- One of the four points on which a toy quadcopter lands, on floors, tables and paving.
- It goes over the lower end of a round motor holder. Datum: the floor, on the motor's axis.
- The holder's end face is at z 1.3 mm. It is 8.5 mm across there and widens upward by 0.6° a side.
- That end has a 5.8 mm hole and four slots up its wall: three are 1.8 mm wide and end at z 11, and one, 2.5 mm wide, runs on into the motor's arm. Two motor leads lie in the wide one, flush with the outside. The foot should keep them in and dirt out.
- Hard landing: 3 N upward on one foot.
- It must stay on in flight, yet come off by hand to reach the leads.
- Yearly need: 400,000.

A closed cup does all three jobs: it cushions, covers the hole and the slots' lower ends, and holds itself on. TPE is soft enough to stretch over the holder and is moulded in one shot.

The bore is 8.2 mm for an 8.5 mm end, a stretch of about 4%, so no glue is needed and the cup still peels off. A small flare at the rim starts it over the edge. The wall is about 1 mm thick and the cup 5 mm high, enough to close the lower part of the slots over the leads; above it they stay open.

The floor is 1.3 mm thick and sets the standing height. Its outer edge is rounded by 1.5 mm, leaving a flat about 7 mm across. A 3 N landing presses on that with 3 / 38, or 0.08 MPa. The mould parts at the rim and needs nothing but a plain core.

CAD program (CadQuery, mm):

```python
"""Foot. A soft cup, stretched over the holder's end; it closes the leads' slot there."""

import math
import cadquery as cq

DECK_TOP = 20.5
ARM_DROP = 3.2
ARM_LOW = DECK_TOP - ARM_DROP
HOLDER_D = 8.8
HOLDER_FOOT = 1.3
HOLDER_END = HOLDER_D / 2 - (ARM_LOW - HOLDER_FOOT) * math.tan(math.radians(0.6))  # its radius there
FOOT_D, FOOT_H, FOOT_GRIP = 10.2, 5, 0.3

r, bore = FOOT_D / 2, HOLDER_END - FOOT_GRIP / 2
foot = (
    cq.Workplane("XZ")
    .polyline([(0, 0), (r - 0.1, 0), (r, FOOT_H), (bore + 0.3, FOOT_H), (bore + 0.05, FOOT_H - 0.5), (bore, HOLDER_FOOT), (0, HOLDER_FOOT)])
    .close()
    .revolve(360, (0, 0, 0), (0, 1, 0))
    .faces("<Z")
    .edges()
    .fillet(1.5)
)

result = foot
```
